This is the finger loop on one half of a pair of office scissors. It carries the hand's force into a hardened steel tang and also stops the blades closing. A second, identical loop works against it, turned over about the x axis, and the two must lie level.

From the pivot axis, with x running back along the centre line and z = 0 where the blades meet, the tang fills z = 0 to 1.9. It enters at x = 34, has 3 mm holes at (41.5, 17) and (40, 10), and a spur to about (47, 25). A bar at y = 2.3 to about 10.5 runs to x = 75. It narrows to y = 5.5 to 9.5 and ends in a hook near (101, 12).

Stop the half when its centre line is 0.11° past closed. The opening must be at least 40 mm long and 17 mm across. Stay within x = 115, y = 42 and 10 mm of thickness. Expect 150 N on the inner bar as far back as x = 90, or on the outer bar from outside. Indoor use, damp hands; 1,000,000 a year.

I mould the loop in ABS straight round the tang, so the plastic fills the two holes and grips the spur and hook with no separate joint. It is 8 mm thick and centred on z = 0. That leaves 2.1 mm over one face of the tang and 4 mm over the other, and the turned-over loop lies level with it.

The opening is 49 mm long and about 19 mm across. A fist on the outer bar gives 150 x 49 / 8 = 920 N·mm. With a modulus of about 28 mm³ that is 33 MPa, below ABS's yield of just over 40, so a load test should confirm it.

The stop is a lug 4.6 mm wide at x = 76.2. Its face lies at y = 0.15, which is 0.11° at that radius. Part of the tang's inner edge stays bare, giving the mould flat steel to shut on.

The parting line runs round the middle. Walls draft 3° outside and 10° in the opening, where a 3.5 mm radius spares the fingers.

The model, in FreeCAD:

```python
"""Handle."""

import math
import FreeCAD as App
import Part
from FreeCAD import Vector

STRIP = 2
FACE_STOCK = 0.1           # ground off the inner face
BLADE_T = STRIP - FACE_STOCK
BLADE_L = 105              # pivot to tip
TANG_IN = 2.3              # bare edge of the tang, from the centre line
SHOULDER = 20              # where the shank enters the handle's cheek
BACK = [(-BLADE_L, -2.7, 2), (-91, -5.7, 130), (-62, -8.1, 420), (-21, -8.3, 800), (13, -6.6, 50), (30, TANG_IN, 28)]
TANG = [(75.5, TANG_IN, 1.5), (78, 5.5, 2), (96.5, 6, 8), (101.5, 12, 1.5), (99, 14, 1.5), (95.5, 9.5, 5),
        (45.5, 10.8, 5), (48, 27, 1.5), (38, SHOULDER, 2)]
FRONT = [(34.4, SHOULDER, 1), (24, 7.7, 29), (-15, 7.5, 400), (-62, 5.8, 500), (-BLADE_L, 0.75, 1.5)]
BLANK = BACK + TANG + FRONT
KEY_D, KEYS = 3, [(41.5, 17), (40, 10)]  # holes that the plastic fills
HANDLE_T = 8
LUG_X, LUG_W, LUG_R = 76.2, 4.6, 0.8
LUG_Y = 0.15               # the stop's face stays short of the centre line, so that the tips always overlap
LOOP = [(LUG_X - LUG_W / 2, LUG_Y, 0), (LUG_X + LUG_W / 2, LUG_Y, 0), (79.6, 3, 1.5), (104.5, 4.2, 12.5), (103.5, 29, 19),
        (80.5, 39.5, 43), (59, 36, 46), (44, 27.5, 130), (32.5, 19, 11), (33.5, 6.4, 5), (56, 6.8, 200), (72.4, 5.3, 3.5)]
OPENING = [(44.5, 13, 6.5), (77, 13, 250), (100.5, 11, 6), (95.5, 27, 14.5), (70.5, 36, 41), (51.5, 25.5, 8.5)]
OUTER_DRAFT, OUTER_R = 3, 2
INNER_DRAFT, INNER_R = 10, 3.5


def outline(corners, inset=0, z=0):
    """The wire round counterclockwise corners (x, y, radius), moved inward by inset, at height z."""
    points = [Vector(x, y, z) for x, y, _ in corners]
    arcs = []
    for i, (_, _, radius) in enumerate(corners):
        corner = points[i]
        to_last = (points[i - 1] - corner).normalize()
        to_next = (points[(i + 1) % len(points)] - corner).normalize()
        middle = (to_last + to_next).normalize()
        half = to_last.getAngle(to_next) / 2
        # An inset tightens the convex corners and widens the concave ones
        shift = inset if to_next.cross(to_last).z > 0 else -inset
        corner = corner + middle * (shift / math.sin(half))
        if radius:
            radius -= shift
        arcs.append((
            corner + to_last * (radius / math.tan(half)),
            corner + middle * (radius / math.sin(half) - radius),
            corner + to_next * (radius / math.tan(half)),
        ))
    edges = []
    for i, (start, mid, end) in enumerate(arcs):
        edges.append(Part.LineSegment(arcs[i - 1][2], start).toShape())
        if corners[i][2]:
            edges.append(Part.Arc(start, mid, end).toShape())
    return Part.Wire(edges)


def drafted(corners, angle):
    """Half the handle's thickness inside corners, narrowing upward by angle."""
    height = HANDLE_T / 2
    inset = height * math.tan(math.radians(angle))
    return Part.makeLoft([outline(corners), outline(corners, inset, height)], True, True)


# Stamped outline and holes
blade = Part.Face(outline(BLANK)).extrude(Vector(0, 0, BLADE_T))
for x, y in KEYS:
    blade = blade.cut(Part.makeCylinder(KEY_D / 2, BLADE_T, Vector(x, y, 0)))

# Loop with its stop lug, from the parting line up
handle = drafted(LOOP, OUTER_DRAFT)
# Finger opening
handle = handle.cut(drafted(OPENING, -INNER_DRAFT))
# Rounded inside, outside and round the stop's face
top = max(handle.Faces, key=lambda f: f.CenterOfMass.z)
inner = [e for w in top.Wires if not w.isSame(top.OuterWire) for e in w.Edges]
handle = handle.makeFillet(INNER_R, inner)
top = max(handle.Faces, key=lambda f: f.CenterOfMass.z)
outer = sorted(top.OuterWire.Edges, key=lambda e: e.CenterOfMass.y)
handle = handle.makeFillet(OUTER_R, outer[1:])  # all but the stop's edge
stop = min(handle.Faces, key=lambda f: f.CenterOfMass.y)
rim = sorted(stop.Edges, key=lambda e: e.CenterOfMass.z)
handle = handle.makeFillet(LUG_R, rim[1:])      # all but the parting line
handle = handle.fuse(handle.mirror(Vector(0, 0, 0), Vector(0, 0, 1)))
# The tang lies off centre, which brings the two loops level
result = handle.cut(blade)
Part.show(result)
```
